The arm of a drone is a square laminate tube, and its supply leads enter at the sawn inner end. The edge there is sharp and the arm vibrates, so the leads need protection.

- Tube: 30 mm square outside, 26 mm inside, with 1 mm inner corner radii.
- A sleeve 10 mm in diameter crosses the tube upright, centred 16 mm from the end.
- Two 5.5 mm leads pass on one side of it, one above the other, 8.1 mm off the tube's centre line. A 2 mm lead runs above them. They bend as soon as they leave the tube.
- Flat plates lie directly on and under the tube, 30 mm apart, and run on past its end.
- A post stands 10 mm in front of the end.
- The part stays in the tube when the arm is taken off.
- Needed: 1,200 a year.

The leads' outer side lies 8.1 + 2.75 = 10.9 mm from the centre line, and the tube's wall starts at 13 mm. That leaves about 2 mm for wall and clearance, so the liner has to be thin. I make the bore 23.2 mm square, which clears the straight leads by 0.75 mm, and the wall 1.25 mm.

The spigot is 25.7 mm square and 8 mm long. It has 0.15 mm of room on each side for adhesive and ends 3 mm short of the sleeve. Its 2 mm corner radii clear those of the tube, and a 0.3 mm chamfer helps it in.

A flange 29 mm square and 2 mm thick covers the sawn edge and stays 0.5 mm inside the tube's outline, so it never touches the plates. Its mouth is rounded to 1.5 mm, where the leads bend.

PA12 is tough and smooth enough against cable sleeving. Powder printing makes these small parts by the batch, with no mould.

The model, in build123d:

```python
"""Tube liner. Its flange lies under z = 0, against the tube's end."""

from build123d import *

EDGE = 0.3
LINER_FLANGE, LINER_SPIGOT, LINER_BORE = (29, 2), (25.7, 8), 23.2  # keeps the leads off the tube's sawn mouth; across, long

with BuildPart() as liner:
    for (across, length), way in ((LINER_FLANGE, -1), (LINER_SPIGOT, 1)):
        with BuildSketch():
            RectangleRounded(across, across, 2)
        extrude(amount=way * length)
    chamfer(liner.edges().group_by(Axis.Z)[-1], EDGE)
    with BuildSketch():
        RectangleRounded(LINER_BORE, LINER_BORE, 2)
    extrude(amount=LINER_SPIGOT[1], both=True, mode=Mode.SUBTRACT)
    fillet(liner.faces().sort_by(Axis.Z)[0].inner_wires()[0].edges(), 1.5)

result = liner.part
```
